The keeper is the fixed hook that an airlock door's latch pulls against. Each chamber has two, and we build 100 chambers a year.

Datum is the latch lever's pivot with the door shut; x points away from the door along the wall, y away from the wall. The lever carries a roller, 14 mm in diameter and 8 mm wide, centred 22 mm from the pivot. On closing, the roller swings up from 43° below the x axis to 42° above it, and there it must rest 5° past dead centre, so that the door's sponge seal holds it shut. The seal loads the hook with up to 520 N, square to the face that the roller touches.

The hook stands on a 4.76 mm plate of stainless steel 304, whose surface is at y = -39 and whose edge is at x = 43.5. The fitter slides this plate up to 2.5 mm either way along x to set how far the door closes. Humid gas and disinfectant reach the hook.

The roller rests at 42°, so a face square to a line at 37° puts it 5° past dead centre. The seal's push then turns the lever further shut.

Because this face slants and the door swings on its hinge, sliding the plate by 1 mm moves the door's latch side by about 1.6 mm. One adjustment is enough.

The post's inner side is at x = 32.5, and the roller sweeps out to 29. With the plate slid 2.5 mm toward the door, the post stands at 30 and the hinge has carried the roller 0.4 mm toward it, which leaves 0.6 mm between them. A post at x = 30 would then stand 1.9 mm in the roller's way.

Slid 2.5 mm the other way, the plate shifts the roller's resting place 5.1 mm along the slanted face, toward the tip. The face stays flat for 5.7 mm from the middle resting place, and the tip is rounded by only 1 mm. With a tip 4.5 mm shorter, the roller would run onto the rounding after about 0.5 mm of slide, and then miss the hook.

This tip needs a latch that opens further. The door swings on its hinge pin at x = -375, y = -38.8, and a roller released to 43° below the x axis would catch the tip by 0.5 mm with the plate in its middle, and by 3 mm with it slid fully toward the door. The latch's designer is asked to let the lever open 12° further, to 55° below the x axis, which leaves 0.7 mm at the worst setting. The keeper can't be fitted without that. The inner door's open lever then lands 22 mm further from the wall, and the rear incubator's designer is asked to move its bumper there. The plate's designer is asked to cut back the edge beside the door by 1.5 mm, or the door's rim can land on it when the door is set fully in. The plate keeps its slide of 2.5 mm either way. The corner under the hook has a 7.5 mm radius, slightly more than the roller's 7 mm. It avoids a sharp notch, and a stock cutter can mill it.

The post is 8.5 mm thick and 28 mm wide. The push bends it most with the plate slid fully away from the door: 415 N along x, 62.1 mm above the foot, and 313 N along y, 17.9 mm off the post's middle. Together that is 31,400 Nmm, and 31,400/337 = 93 MPa at the foot, less than half of yield.

Stainless steel 304 welds to the plate and needs no coating that the roller would wear off. The profile is milled from a block, and tumbling smooths the edges.

The model, in FreeCAD:

```python
"""Keeper. About the latch's pivot. The roller runs up the slanted face and draws the door onto its gasket."""

from math import cos, radians, sin, tan
import FreeCAD as App
import Part
from FreeCAD import Vector

PLATE_T = 4.76
GLASS_T = 15
GLASS_Z = 9
TAPE_T = 5
DOOR_SHEET = 2.28
DOOR_FACE = GLASS_Z + GLASS_T + TAPE_T + DOOR_SHEET
PIVOT_H = 12.5
NOSE_L = 22
ROLLER_D = 14
KEEPER_ANGLE = 37
KEEPER_W = 28
KEEPER_POST = (32.5, 41)  # clears the roller over the plate's whole slide
OVER_CENTRE = 0.04


def polar(r, angle):
    return Vector(r * cos(radians(angle)), r * sin(radians(angle)), 0)


def round_corner(solid, point, radius):
    edge = min(solid.Edges, key=lambda e: e.CenterOfMass.distanceToPoint(point))
    return solid.makeFillet(radius, [edge])


inner, outer = KEEPER_POST
touch, foot = polar(NOSE_L + ROLLER_D / 2 - OVER_CENTRE, KEEPER_ANGLE), PLATE_T - DOOR_FACE - PIVOT_H
tip = touch + polar(8, KEEPER_ANGLE + 90)  # the roller rests up to 7.1 along the face
throat = Vector(inner, touch.y - (inner - touch.x) / tan(radians(KEEPER_ANGLE)), 0)
tip_top = Vector(tip.x, tip.y + 5, 0)
outer_top = Vector(outer, tip.y + 5, 0)

hook = Part.makePolygon([Vector(inner, foot, 0), Vector(outer, foot, 0), outer_top, tip_top, tip, throat, Vector(inner, foot, 0)])
hook.translate(Vector(0, 0, -KEEPER_W / 2))
keeper = Part.Face(hook).extrude(Vector(0, 0, KEEPER_W))
for corner, r in ((throat, 7.5), (tip, 1), (tip_top, 2), (outer_top, 5)):
    keeper = round_corner(keeper, corner, r)

result = keeper
Part.show(result)
```
